The router needs a work surface that people can screw into, cut into and throw away. One goes out with each machine, 100 a year, plus spares.

It lies on a metal carriage frame and is fixed from below by six M5 screws. Measured from the middle, with y along the travel, they are at x ±132 and y 0 and ±132. The screws come up through the frame and reach 5.3 mm above its top. Changing the surface must not disturb the frame.

At its lowest the cutter's tip is 10.8 mm above the frame, and it should be able to cut right through the work. The surface passes between two posts 340 mm apart. At the rear end of travel a motor stands 156 mm behind its middle, and rises above the frame's top.

Work weighs up to 5 kg, and a plunging cutter presses with 200 N. The room is dry.

Something that gets cut up should be flat, easy to screw into and kind to cutters, and MDF is all three in a dry room. The board is 12 mm thick, so the cutter at its lowest goes 1.2 mm into it and comes clean through the work.

At 300 x 300 mm it has 20 mm to each post and stops 6 mm short of the motor.

The fixing must leave the top clear. Six blind holes from below, 6.8 mm across and 6.5 mm deep, take screw-in brass inserts with M5 threads. The inserts are 6 mm long and so sit 0.5 mm under the surface; the screws then draw the board itself down onto the frame. Above the holes 5.5 mm of board is left, so a scarred top can be skimmed before it is replaced. Past 1.2 mm the cutter then has to be set lower.

It is routed underside up, outline and holes in one set-up, which keeps the holes true to the edges.

CAD program (CadQuery, mm):

```python
"""Table. The spoil board that the work is screwed to. It is changed from below, by six screws at its rim, and the carriage stays as it is set."""

import cadquery as cq

TABLE, TABLE_T = 300, 12
BOARD_SCREW_AT = 132
INSERT_PILOT = 6.8
INSERT_DEPTH = 6.5
TABLE_INSERTS = [(s * BOARD_SCREW_AT, k * BOARD_SCREW_AT) for s in (-1, 1) for k in (-1, 0, 1)]

inserts = cq.Workplane("XY").pushPoints(TABLE_INSERTS).circle(INSERT_PILOT / 2).extrude(INSERT_DEPTH)

result = (
    cq.Workplane("XY")
    .box(TABLE, TABLE, TABLE_T, centered=(True, True, False))
    .cut(inserts)
)
```
